- A firm core under the thin silicone skin of a figure's neck. It stands still while the head turns.
- Datum: the top of the bearing housing, on its axis.
- The housing is 40 mm across, with one M3 thread at the rear, 21 mm down.
- A spindle flange 28 mm across turns just above the datum. A lever behind the axis sweeps a radius of 41 mm, 40° each way, 54 to 66 mm up.
- Inside, the skin measures 86 wide and 85 deep at 30 mm up, reaching 40 in front of the axis. Lower down it flares toward the shoulders.
- The skin ends 45 mm up in front and 71 at the back. Its top must stay soft for at least 8 mm, because the chin comes close.
- A chest cover ends 14 mm below the datum.
- A key must reach a screw from behind, 14 mm up.
- Loads: fingers pressing. 40 a year.

The surface is free-form outside and has a round hub inside. At 40 a year, that is a job for sintered PA12.

The wall is 1.8 mm. Its outside stands 0.3 mm proud of the skin's inner size, so the skin is stretched and lies smooth. The rim is 33 mm up in front and 62 at the back, which leaves the skin's lip 12 and 9 mm of soft edge.

A 3 mm web rests on the housing, with a 30 mm hole round the turning flange. Below it a hub, bored 40.4, reaches 26 mm down the housing, so one M3 screw at the rear is enough.

The flared foot ends in an upright land 1.5 mm high instead of a feather edge, and stays 1.5 clear of the chest cover. An 8 mm hole at the nape passes the key.

The part in build123d (millimetres):

```python
"""Neck shell. The neck's skin is stretched over it and ends in a soft lip, which can't pinch. The hub sits on the bearing housing.
The brief's datum lies at (0, 10, 1500) here; z is up, and the front looks toward -y."""

import functools
import math
from bisect import bisect
from itertools import accumulate
from build123d import *

BODY_Y = 15                              # widest line of the trunk
TRUNK = [(z, half, front, back, full, 0, BODY_Y) for z, half, front, back, full in (
    (750, 136, -71, 96, 2.7), (845, 153, -79, 108, 2.7), (935, 157, -82, 120, 2.6), (1045, 146, -82, 112, 2.5),
    (1092, 137, -79, 102, 2.4), (1145, 118, -74, 88, 2.3), (1213, 103, -71, 80, 2.2), (1260, 110, -77, 84, 2.3),
    (1300, 117, -82, 89, 2.5), (1340, 121, -83, 93, 2.7), (1365, 126, -80, 94, 2.7), (1388, 140, -74, 93, 2.7),
    (1410, 153, -66, 90, 2.6), (1435, 157, -55, 83, 2.5), (1455, 147, -46, 76, 2.4), (1470, 121, -41, 71, 2.2),
    (1482, 90, -39, 68, 2.1), (1492, 64, -37, 65, 2), (1506, 52, -36, 62, 2), (1530, 48, -35, 60, 2), (1590, 47, -35, 59, 2))]
BUST = (62, 1326, 27)                    # x, z, rise
NECK_SKIN_IN, SKIN = 3.4, 2.5
NECK_SKIN, NECK_WALL, NECK_WEB, NECK_HUB_Z, NAPE_HOLE = 1.5, 1.5, 3, 1474, 8
NECK_STRETCH, NECK_RIM = 0.3, [(-28, 1533), (10, 1551), (25, 1562)]      # the skin is cast so much under the shell's size; y and z of the shell's rim
NECK_LAND = 1.5                          # upright, round the flared foot of the neck shell
SHELL_TOP = 1486
NECK_Y = 10
FORK_BASE = 16
HOUSING_D = 40
HOUSING_TOP = 1500
FORK_Z = 1506
LOW = (Align.CENTER, Align.CENTER, Align.MIN)
HIGH = (Align.CENTER, Align.CENTER, Align.MAX)


def bell(*offsets):
    """1 in the middle of a swelling, fading to 0 at about twice its reach."""
    return math.exp(-sum(v * v for v in offsets))


def ramp(value, start, end):
    """An easy step from 0 at start to 1 at end."""
    t = min(max((value - start) / (end - start), 0), 1)
    return t * t * (3 - 2 * t)


def faired(rows, stations):
    """A fair curve through rows of sizes, which never overshoots them."""
    steps = [b - a for a, b in zip(stations, stations[1:])]
    rates = [[(v - u) / h for u, v in zip(a, b)] for a, b, h in zip(rows, rows[1:], steps)]
    slopes = [rates[0], *([2 * p * q / (p + q) if p * q > 0 else 0 for p, q in zip(a, b)] for a, b in zip(rates, rates[1:])), rates[-1]]

    def at(s):
        k = min(max(bisect(stations, s) - 1, 0), len(steps) - 1)
        t, h = (s - stations[k]) / steps[k], steps[k]
        return [(1 + 2 * t) * (1 - t) ** 2 * a + t * (1 - t) ** 2 * h * p + t * t * (3 - 2 * t) * b + t * t * (t - 1) * h * q
                for a, b, p, q in zip(rows[k], rows[k + 1], slopes[k], slopes[k + 1])]
    return at


def rings(rows, inset=0.0, relief=None, lift=None, bend=None, between=None, step=12, around=48, crowd=0.0, half=False):
    """Rings of points on a sculpted surface. A row is (z, half width, front y, back y, fullness, centre x, y of the widest line);
    fullness 2 is an ellipse, 4 nearly square. relief moves a point forward, lift raises it off the surface, bend curves the whole,
    inset gives the surface that far inside, between keeps a range of heights, crowd gathers the points at the front, half keeps the front only."""
    stations = [0, *accumulate(math.hypot(b[0] - a[0], max(abs(v - u) for u, v in zip(a[1:4], b[1:4]))) for a, b in zip(rows, rows[1:]))]
    row_at = faired(rows, stations)

    def point(s, turn):
        z, wide, front, back, full, x0, y0 = row_at(s)
        turn -= crowd * (math.sin(2 * turn) * 0.7 if half else math.sin(turn))
        across, ahead = math.sin(turn), math.cos(turn)
        full = full if ahead > 0 else min(full, 2.5)
        r = (abs(across) ** full + abs(ahead) ** full) ** (-1 / full)
        x, y = x0 + wide * r * across, y0 - (y0 - front if ahead > 0 else back - y0) * r * ahead
        if relief and ahead > 0:
            y -= relief(x, y, z) * ramp(ahead, 0, 0.45)
        return Vector(x, y, z)

    first, last = 0, stations[-1]
    if between:
        fine = [last * k / 1000 for k in range(1001)]
        first, last = (fine[min(bisect([row_at(s)[0] for s in fine], z), 1000)] for z in between)
    count, grid = max(round((last - first) / step), 4), []
    for k in range(count + 1):
        s, ring = first + (last - first) * k / count, []
        for j in range(around + half):
            turn = (math.tau * j / around - math.pi) / (1 + half)
            p = point(s, turn)
            if inset or lift:
                normal = (point(s, turn + 0.03) - point(s, turn - 0.03)).cross(point(s + 2, turn) - point(s - 2, turn)).normalized()
                if k in (0, count):
                    level = Vector(normal.X, normal.Y, 0)
                    normal = level.normalized() / max(level.length, 0.6)
                p += normal * ((lift(p.X, p.Y, p.Z) if lift else 0) - inset)
            ring.append(bend(p) if bend else p)
        grid.append(ring)
    return grid


def sculpt(rows, inset=0.0, **how):
    """The solid inside a sculpted surface."""
    grid = rings(rows, inset, **how)
    return Solid.make_loft([Wire([Edge.make_spline(ring, periodic=True, parameters=list(range(len(ring) + 1)))]) for ring in grid])


def block(x, y, z, mode=Mode.ADD):
    """A box between three pairs of limits."""
    with Locations(tuple(sum(pair) / 2 for pair in (x, y, z))):
        return Box(*(abs(b - a) for a, b in (x, y, z)), mode=mode)


def holes(plane, points, d, depth, mode=Mode.SUBTRACT):
    """Round holes (or bosses) from a plane, along its normal."""
    with Locations(plane), Locations(*points):
        Cylinder(d / 2, abs(depth), align=LOW if depth > 0 else HIGH, mode=mode)


def across_y(y):
    """The plane at y; its coordinates are x and z, its normal is -y."""
    return Plane.XZ.offset(-y)


def across_z(z):
    return Plane.XY.offset(z)


def bust(x, y, z):
    apart, height, rise = BUST
    return rise * bell(max(abs(x) - apart, 0) / 36, (z - height) / (58 if z > height else 44)) * (1 - 0.2 * bell(x / 34))


def draft_ridge(x, y, z):
    """A low ridge along the trunk's sides. It fades out at z = 1440, below this part"""
    return 0.07 * max(14 - abs(y - BODY_Y), 0) * ramp(z, 1440, 1400)


FAR = 300
NECK_PAD = (1370, 1590)


def nape_hole():
    """A key reaches the fork's screw through it"""
    holes(across_y(NECK_Y + HOUSING_D / 2), [(0, FORK_Z + FORK_BASE / 2)], NAPE_HOLE, -FAR)


def thinner_at_neck(x, y, z):
    return draft_ridge(x, y, z) + (SKIN - NECK_SKIN) * ramp(z, SHELL_TOP - 20, SHELL_TOP)


@functools.cache
def under_neck_skin(depth=0):
    return sculpt(TRUNK, NECK_SKIN_IN + SKIN + depth, relief=bust, lift=thinner_at_neck, between=NECK_PAD, step=9, around=56)


HUB_SCREW_Z = NECK_HUB_Z + 5
SPINDLE_FLANGE = (28, 5)

centre, web, foot = [(0, NECK_Y)], (HOUSING_TOP, HOUSING_TOP + NECK_WEB), SHELL_TOP + 1.5 + NECK_LAND
with BuildPart() as room:
    add(under_neck_skin(NECK_WALL))
    block((-FAR, FAR), (-FAR, FAR), web, mode=Mode.SUBTRACT)
with BuildPart() as neck:
    add(under_neck_skin(-NECK_STRETCH))
    with BuildSketch(Plane.YZ):
        Polygon((100, foot), (100, NECK_RIM[-1][1]), *NECK_RIM[::-1], (-100, NECK_RIM[0][1]), (-100, foot), align=None)
    extrude(amount=FAR, both=True, mode=Mode.INTERSECT)
    add(room.part, mode=Mode.SUBTRACT)
    extrude(neck.faces().sort_by(Axis.Z)[0], NECK_LAND, dir=(0, 0, -1))
    nape_hole()
    holes(across_z(HOUSING_TOP), centre, HOUSING_D + 2 * NECK_WEB, NECK_HUB_Z - HOUSING_TOP, Mode.ADD)
    holes(across_z(HOUSING_TOP), centre, HOUSING_D + 0.4, NECK_HUB_Z - HOUSING_TOP)
    holes(across_z(HOUSING_TOP), centre, SPINDLE_FLANGE[0] + 2, NECK_WEB)
    holes(across_y(NECK_Y), [(0, HUB_SCREW_Z)], 3.4, -HOUSING_D)

result = neck.part
```
